A pump's motor and cylinder are cooled by a fan on the end of the shaft. Axial places count outward from the face that the hub stops against.

- Shaft: 9.98 mm in diameter, with a flat 4 mm from its axis, ending at 18 mm.
- It turns at 1,400 rpm, anticlockwise seen from outside. The air must go inward, to the motor.
- The housing round the fan has a radius of at least 44.9 mm. A fixed guard begins at 20 mm.
- Warm air from the pump surrounds the fan, and it runs two shifts a day.
- It goes on by hand and comes off by hand at service, yet it mustn't creep along the shaft or rattle.
- 20,000 a year.

Six thin, pitched blades on a hub suit injection moulding. Glass-filled PA6 keeps them stiff in warm air.

The blades are flat, 1.6 mm thick and pitched at 24 degrees, with the outer edge leading, so this rotation drives air inward. They reach a radius of 41.8 mm, which leaves over 3 mm to the housing. Axially they end at about 16.3 mm, clear of the guard.

The bore is a D that takes the drive from the flat. It needs half a degree of draft to leave the mould, so it can't be tight all along. It is 9.9 mm at the inner end and grips the shaft over the first 4.6 mm only. There the hub is slit into four fingers, 8 mm long and 13 mm across, and a standard spring ring clip squeezes them.

The blades narrow toward the hub. At full width they would start at 5.7 mm and tie the fingers together.

The part in FreeCAD (millimetres):

```python
"""Fan for the shaft's right end. The left end carries another of opposite hand, so that both blow toward the motor. The D bore is tight only in its fingers, and the clip keeps them so."""

import math
import FreeCAD as App
import Part
from FreeCAD import Vector

DRAFT = 1.5
END_D = 10
FLAT_Y = 4
SHAFT_END = 40
FAN_GRIP = 0.1
WEIGHT_END = 22
FAN_R = 41.5
FAN_HUB_R = 7.5
BLADES = 6
BLADE_W = 20
BLADE_T = 1.6
BLADE_PITCH = 24
BLADE_Z = 11
NOSE_R, NOSE_L, NOSE_SLIT, BORE_DRAFT = 6.5, 8, 1.5, 0.5
ORIGIN, X, Z = Vector(0, 0, 0), Vector(1, 0, 0), Vector(0, 0, 1)


def polygon(points):
    return Part.Face(Part.makePolygon(points + points[:1]))


def revolved(points):
    """Revolves an outline of (radius, place on the axis) about z."""
    return polygon([Vector(r, 0, z) for r, z in points]).revolve(ORIGIN, Z, 360)


def blade_prism(height):
    half = BLADE_W / 2
    points = [(6, -2.9), (22, -half), (FAN_R, -half), (FAN_R, half), (22, half), (6, 2.9)]
    prism = polygon([Vector(x, y, 0) for x, y in points]).extrude(Vector(0, 0, height))
    corners = [e for e in prism.Edges if e.BoundBox.ZLength > height / 2 and e.CenterOfMass.x > 20]
    return prism.makeFillet(5, corners)


def bore_outline(z):
    grow = z * math.tan(math.radians(BORE_DRAFT))
    r = (END_D - FAN_GRIP) / 2 + grow
    y = FLAT_Y - FAN_GRIP / 2 + grow
    x = math.sqrt(r**2 - y**2)
    right, left = Vector(x, y, z), Vector(-x, y, z)
    arc = Part.Arc(left, Vector(0, -r, z), right).toShape()
    return Part.Wire([arc, Part.LineSegment(right, left).toShape()])


hand = 1

length = SHAFT_END - WEIGHT_END
slab = Part.makeBox(2 * FAN_R, 2 * BLADE_W, BLADE_T, Vector(0, -BLADE_W, BLADE_Z - BLADE_T / 2))
slab.rotate(Vector(0, 0, BLADE_Z), X, hand * BLADE_PITCH)
blade = blade_prism(length).common(slab)

fan = revolved([(0, 0), (NOSE_R - 0.1, 0), (NOSE_R, NOSE_L - 1), (FAN_HUB_R - 0.05, NOSE_L), (FAN_HUB_R, BLADE_Z - 1), (FAN_HUB_R, BLADE_Z + 1),
                (FAN_HUB_R - 0.1, length), (0, length)])
fan.rotate(ORIGIN, Z, 45)  # the seam falls in a slit

# four fingers for the clip to squeeze
low = NOSE_SLIT / 2
high = low - NOSE_L * math.tan(math.radians(DRAFT))
end = -1.5 * FAN_HUB_R
slit = polygon([Vector(end, -low, 0), Vector(end, low, 0), Vector(end, high, NOSE_L), Vector(end, -high, NOSE_L)])
slit = slit.extrude(Vector(3 * FAN_HUB_R, 0, 0))
slits = slit.rotated(ORIGIN, Z, 45).fuse(slit.rotated(ORIGIN, Z, 135))
fan = fan.cut(slits)

fan = fan.multiFuse([blade.rotated(ORIGIN, Z, i * 360 / BLADES) for i in range(BLADES)])
bore = Part.makeLoft([bore_outline(0), bore_outline(length)], True, True)
fan = fan.cut(bore).removeSplitter()

result = fan
Part.show(result)
```
